A robot's frame hangs from three pivots, and this part joins each pivot to the frame's floor plate. The pin's axis is 45 mm above the plate. The pin turns in two flanged bushes, 30 mm outside and 16.5 mm long, with 39 mm flanges 3.5 mm thick that face each other across a swinging arm. The arm is 20 mm plate, up to 21.4 mm thick with its coating; its underside is 15.2 mm above the floor plate, and it must stop softly at 3° each way on a 3 mm rubber pad, 80 mm long. The arm pushes the pin upward with up to 5 kN. The floor plate offers four M8 threads, 23 mm along the pin and 31 mm across it from the centre, and two 6 mm dowels on the centreline, 31 mm either side. Yearly need: 450.

The pin pulls this part off the floor plate, so the load runs down the ears into the screws. I mill it from one sawn S235 block. A welded bracket would pull the two bush seats out of line, whereas here both are bored in one pass.

The slot is 28.6 mm wide. Two 3.5 mm flanges leave 21.6 mm, enough for the thickest coated arm. At 66 mm overall, each ear is 18.7 mm thick and holds the full 16.5 mm bush.

The ears are 44 mm long. Beside the 30 mm bore that leaves 14 × 18.7 = 262 mm² each, or 2,500 / 262 = 9.5 MPa.

The foot is 80 mm long and 10 mm thick. It runs past the ears so that the M8 heads can be reached from above. The slot's floor is the foot's top, and the rubber pad lies on it. That leaves 2.2 mm under the arm, which closes at about 3° at the pad's ends.

The part in FreeCAD (millimetres):

```python
"""Pivot seat."""

import FreeCAD as App
import Part
from FreeCAD import Vector

BELLY_Z, PLATE = 20, 10
FLOOR = BELLY_Z + PLATE
PIVOT_Z = 75
SEAT_W, SEAT_L, SEAT_H, SEAT_FOOT, SEAT_EAR, SEAT_SLOT = 66, 80, 70, 10, 44, 28.6  # the slot takes both bushes' flanges and a coated arm of the thickest hot-rolled plate
SEAT_SCREW = (23, 31)
SEAT_DOWEL_D = 6
BUSH_D = 30
CLEAR = {3: 3.4, 4: 4.5, 5: 5.5, 6: 6.6, 8: 9}  # ISO 273, medium
SIDES = (1, -1)


def four(x, y):
    return [(x, y), (-x, y), (-x, -y), (x, -y)]


def box(w, l, h, z=0):
    return Part.makeBox(w, l, h, Vector(-w / 2, -l / 2, z))


def holes(d, points):
    return [Part.makeCylinder(d / 2, SEAT_FOOT + 2, Vector(x, y, -1)) for x, y in points]


SEAT_HOLES, SEAT_DOWELS = four(*SEAT_SCREW), [(0, s * SEAT_SCREW[1]) for s in SIDES]
BORE_Z = PIVOT_Z - FLOOR


def make_pivot_seat():
    seat = box(SEAT_W, SEAT_L, SEAT_FOOT).fuse(box(SEAT_W, SEAT_EAR, SEAT_H))
    seat = seat.cut(box(SEAT_SLOT, SEAT_L, SEAT_H, SEAT_FOOT)).removeSplitter()
    bore = Part.makeCylinder(BUSH_D / 2, SEAT_W + 2, Vector(-SEAT_W / 2 - 1, 0, BORE_Z), Vector(1, 0, 0))
    seat = seat.cut([bore] + holes(CLEAR[8], SEAT_HOLES) + holes(SEAT_DOWEL_D, SEAT_DOWELS))
    return seat.removeSplitter()


result = make_pivot_seat()
Part.show(result)
```
